- Two of these pieces, one in front and one behind, clamp an upright claw plate onto the end of a robot arm.
- The claw plate is 2.5 mm thick. Its lower edge stays 7 mm above the arm's level end face. Datum: the plate's mid-plane, carried down to that face.
- Screws through the plate: two M3, 12 mm apart, 11 mm above the end face.
- Screw through the end face: one M3 for each piece, 7 mm from the mid-plane, with a 5.5 mm nut on top.
- In front of the plate, gear teeth sweep down to 15.5 mm above the end face.
- The end face is 25 mm wide with a round end of 12.5 mm radius.
- Fore-and-aft moment on the joint: 0.67 N m at stall, shared by both pieces.
- Yearly need: 10,000.

An angle with one bend does the job: the upright lies on the plate, the flange on the arm. Stamping in a progressive die suits 10,000 a year, and the piece is only tumbled.

The nut decides the gauge. Its middle is 5.75 mm from the plate's surface, so its flat begins at 3.0 mm. In 1.5 mm sheet with a 1.5 mm inner radius the bend ends exactly there; 2 mm sheet, bent to a 2 mm radius, would lift the nut.

Taken as a pull across the two flange screws, 14 mm apart, the moment gives 48 N. On a lever of 4.25 mm to the upright's inner face that bends the 20 mm wide flange to 27 MPa.

The upright stops at 15 mm, under the gear teeth. The flange is cut to an 11 mm radius about the plate's mid-plane, so the pair makes one round foot inside the arm's end. Its hole is drilled after bending, as it lies close to the bend.

The model, in CadQuery:

```python
"""Claw foot. Its upright lies on z = 0, against the claw plate; two feet make one round flange."""

import cadquery as cq

M3_CLEAR = 3.2
PATTERN_R = 7
CLAW_T = 2.5
FOOT_T, FOOT_W, FOOT_H, FOOT_R, FOOT_CORNER = 1.5, 20, 15, 11, 3
FOOT_BOLT_X = 6
FOOT_BOLT_Z = 11

outline = (
    cq.Workplane("XZ")
    .center(0, -CLAW_T / 2)
    .circle(FOOT_R)
    .moveTo(0, PATTERN_R)
    .circle(M3_CLEAR / 2)
    .extrude(-FOOT_H)
)

foot = (
    cq.Workplane("YZ")
    .moveTo(0, FOOT_R)
    .lineTo(0, 2 * FOOT_T)
    .tangentArcPoint((2 * FOOT_T, 0), relative=False)
    .lineTo(FOOT_H, 0)
    .lineTo(FOOT_H, FOOT_T)
    .lineTo(2 * FOOT_T, FOOT_T)
    .tangentArcPoint((FOOT_T, 2 * FOOT_T), relative=False)
    .lineTo(FOOT_T, FOOT_R)
    .close()
    .extrude(FOOT_W / 2, both=True)
    .edges("|Z and >Y")
    .fillet(FOOT_CORNER)
    .intersect(outline)
    .copyWorkplane(cq.Workplane("XY", origin=(0, FOOT_BOLT_Z, FOOT_T)))
    .pushPoints([(-FOOT_BOLT_X, 0), (FOOT_BOLT_X, 0)])
    .hole(M3_CLEAR)
)

result = foot
```
